Please design the turning dial of an eight-station indexing table. Heights are below its top face.

- A tooling plate sits on top, 320 across: six M10 on 265, and two 8 mm dowels that enter 10 mm.
- Eight roller studs, 24 mm, press in on a 211 circle, in holes 50 long from the top face down to the rollers.
- A needle thrust cage, 260 x 290, runs on a track at 26.
- A needle cage, 110 x 118 x 30, runs round a fixed column from 22 to 52. The column's shoulder below it is 117.4 across down to 57, where the foot widens. Its snap ring above reaches 103.2 across and up to 19.2; over that the column and the hub of the flange on it are 100 across up to 8, where the flange widens to 135 for the upper seal.
- A second thrust cage, 100 x 135 x 4, lies on a track at 14.5.
- Lip seals: one runs on a 290 land from 11 to 19; the other, 150 x 7, sits flush in the top.

The housing's ring ends at 11. Loads are 15 kN down, 13 kN sideways at the rim, 2,250 N m tilt and 600 N m turning. The needles run in grease. 600 a year.

Every bearing surface is round about one axis, so the dial is turned from a ring of 42CrMo4. The needle tracks are induction hardened and ground in the dial itself, which saves separate races and their fits. The 290 land is hardened and ground too, for its seal's lip.

The hub is 252 across and 50 deep, to hold the studs over their full length; their holes go straight through. Outside it the underside steps up to the 26 mm track. The M10 threads are 15 deep, and their drill points end about 4 mm above that track.

A collar carries the bore's raceway down to 56, past the needles' ends. It passes the column's shoulder with a gap of 0.3 mm, which holds the grease in. Above the needles the bore steps in to 105, clear of the snap ring, and then to a lip of 100.6 that closes the upper end. The rim is 10 thick, which leaves 1 mm over the housing's ring.

CAD program (build123d, mm):

```python
"""Dial. Its top lies on z = 0. Its three needle cages lie above the oil, and run in grease.

DIAL_TOP and the sizes that end in _Z are heights above the table's sole; taken from DIAL_TOP, they give the depths below the top face.
"""

import functools
import math
from build123d import *

STATIONS = 8
STEP = 360 / STATIONS
DIAL_D, DIAL_TOP, DIAL_RIM, DIAL_EDGE = 320, 190, 10, 1.5
DIAL_HOLES_D, DIAL_THREAD, DIAL_THREAD_DEPTH = 265, 10, 15
DIAL_LAND_D, DIAL_TRACK_Z = 290, 164  # the outer seal's land and the thrust track
DIAL_HUB_D, DIAL_FOOT_Z, DIAL_COLLAR_D, DIAL_COLLAR_Z = 252, 140, 132, 134  # the collar carries the raceway past the needles' ends and over the column's shoulder
DIAL_BORE, DIAL_STEP_D, DIAL_STEP_Z = 118, 105, 168.5  # the step clears the column's snap ring
DIAL_LIP_D, DIAL_LIP_Z, DIAL_WELL_D, DIAL_WELL_Z = 100.6, 171.5, 135.6, 175.5  # the well centres the upper cage, and the lip's narrow gap keeps its grease in
CENTRE_LAND_D = 135  # the inner seal's land
PIN_D = 8
DIAL_PIN_L = 20
DIAL_PIN_OUT = 10
FOLLOWER_R, STUD_D = 105.5, 24
STUD_HEAD_T = 3
STUD_EDGE = 0.5
INNER_SEAL = (CENTRE_LAND_D, 150, 7)
ROOT_R = 0.6  # a turned inside corner
DOWEL_UNDER = 0.01
RING_GROWTH = 0.02  # the needles' inner ring grows so much when it is pressed onto the column; the dial's raceway is as much over DIAL_BORE
LEAD_IN = 0.8
PITCH = {4: 0.7, 5: 0.8, 6: 1, 8: 1.25, 10: 1.5}
HOLE_EDGE = 0.3
FLIP = Rot(180, 0, 0)


def polar(radius, angle, centre=(0, 0)):
    return centre[0] + radius * math.cos(math.radians(angle)), centre[1] + radius * math.sin(math.radians(angle))


def outline(*points, plane=Plane.XZ):
    """A closed profile; on XZ it is (radius, height), to be revolved. A third number rounds that corner."""
    with BuildSketch(plane) as profile:
        with BuildLine():
            Polyline(*[point[:2] for point in points], close=True)
        make_face()
        for u, v, radius in (point for point in points if len(point) == 3):
            fillet(profile.vertices().sort_by_distance((u, v, 0))[0], radius)
    return profile.sketch


@functools.cache
def drilled(d, depth):
    """A blind hole down from z = 0, with its chamfer and the drill's point."""
    with BuildPart() as hole:
        revolve(outline((0, 0), (d / 2 + HOLE_EDGE, 0), (d / 2, -HOLE_EDGE), (d / 2, -depth), (0, -depth - 0.3 * d)), Axis.Z)
    return hole.part


@functools.cache
def tapped(d, depth, fine=None):
    """A blind thread down from z = 0, coarse or of that fine pitch; the core hole goes three pitches further."""
    pitch = fine or PITCH[d]
    core, end = (d - pitch) / 2, depth + 3 * pitch
    with BuildPart() as hole:
        revolve(outline((0, 0), (d / 2, 0), (d / 2, -depth), (core, -depth), (core, -end), (0, -end - 0.6 * core)), Axis.Z)
    return hole.part


@functools.cache
def seat(d, depth, edge=LEAD_IN):
    """A bore down from z = 0, with its lead-in."""
    with BuildPart() as bore:
        revolve(outline((0, 0), (d / 2 + edge, 0), (d / 2, -edge), (d / 2, -depth), (0, -depth)), Axis.Z)
    return bore.part


def hole_edge(d):
    """The chamfer at a hole's mouth on z = 0."""
    return seat(d, 2 * HOLE_EDGE, HOLE_EDGE)


STUDS = [polar(FOLLOWER_R, 90 + STEP * (k - 0.5)) for k in range(STATIONS)]
DIAL_THREADS = [polar(DIAL_HOLES_D / 2, 30 + 60 * k) for k in range(6)]
DIAL_PINS = [polar(DIAL_HOLES_D / 2, 180 * k) for k in range(2)]
DIAL_PIN_DEPTH = DIAL_PIN_L - DIAL_PIN_OUT + 1


def below(top, *points):
    return [(d / 2, z - top, *radius) for d, z, *radius in points]


DIAL_RIM_LINE = below(DIAL_TOP, (DIAL_D - 2 * DIAL_EDGE, DIAL_TOP), (DIAL_D, DIAL_TOP - DIAL_EDGE), (DIAL_D, DIAL_TOP - DIAL_RIM + 0.5))
DIAL_HUB_LINE = below(DIAL_TOP, (DIAL_COLLAR_D - 1, DIAL_COLLAR_Z), (DIAL_COLLAR_D, DIAL_COLLAR_Z + 0.5), (DIAL_COLLAR_D, DIAL_FOOT_Z, ROOT_R),
                      (DIAL_HUB_D - 2, DIAL_FOOT_Z), (DIAL_HUB_D, DIAL_FOOT_Z + 1), (DIAL_HUB_D, DIAL_TRACK_Z, ROOT_R), (DIAL_LAND_D - 2, DIAL_TRACK_Z),
                      (DIAL_LAND_D, DIAL_TRACK_Z + 3), (DIAL_LAND_D, DIAL_TOP - DIAL_RIM, ROOT_R), (DIAL_D - 1, DIAL_TOP - DIAL_RIM))
DIAL_RACEWAY_D = DIAL_BORE + RING_GROWTH
DIAL_BORE_LINE = below(DIAL_TOP, (DIAL_BORE + 1, DIAL_COLLAR_Z), (DIAL_RACEWAY_D, DIAL_COLLAR_Z + 1.5), (DIAL_RACEWAY_D, DIAL_STEP_Z, ROOT_R), (DIAL_STEP_D, DIAL_STEP_Z),
                       (DIAL_STEP_D, DIAL_LIP_Z, ROOT_R), (DIAL_LIP_D, DIAL_LIP_Z), (DIAL_LIP_D, DIAL_WELL_Z))
DIAL_WELL_LINE = below(DIAL_TOP, (INNER_SEAL[1] + 0.8, DIAL_TOP), (INNER_SEAL[1], DIAL_TOP - 1), (INNER_SEAL[1], DIAL_TOP - INNER_SEAL[2], ROOT_R),
                       (DIAL_WELL_D, DIAL_TOP - INNER_SEAL[2]), (DIAL_WELL_D, DIAL_WELL_Z, ROOT_R))

with BuildPart() as dial:
    revolve(outline(*DIAL_RIM_LINE, *DIAL_HUB_LINE[::-1], *DIAL_BORE_LINE, *DIAL_WELL_LINE[::-1]), Axis.Z)
    with Locations(*STUDS):
        CounterSinkHole(STUD_D / 2, STUD_D / 2 + STUD_EDGE, DIAL_TOP - DIAL_FOOT_Z, 90)
    with Locations(*[Pos(*at, DIAL_FOOT_Z - DIAL_TOP) * FLIP for at in STUDS]):
        add(seat(STUD_D, STUD_HEAD_T, HOLE_EDGE), mode=Mode.SUBTRACT)
    with Locations(*DIAL_THREADS):
        add(tapped(DIAL_THREAD, DIAL_THREAD_DEPTH), mode=Mode.SUBTRACT)
        add(hole_edge(DIAL_THREAD), mode=Mode.SUBTRACT)
    with Locations(*DIAL_PINS):
        add(drilled(PIN_D - DOWEL_UNDER, DIAL_PIN_DEPTH), mode=Mode.SUBTRACT)

result = dial.part
```
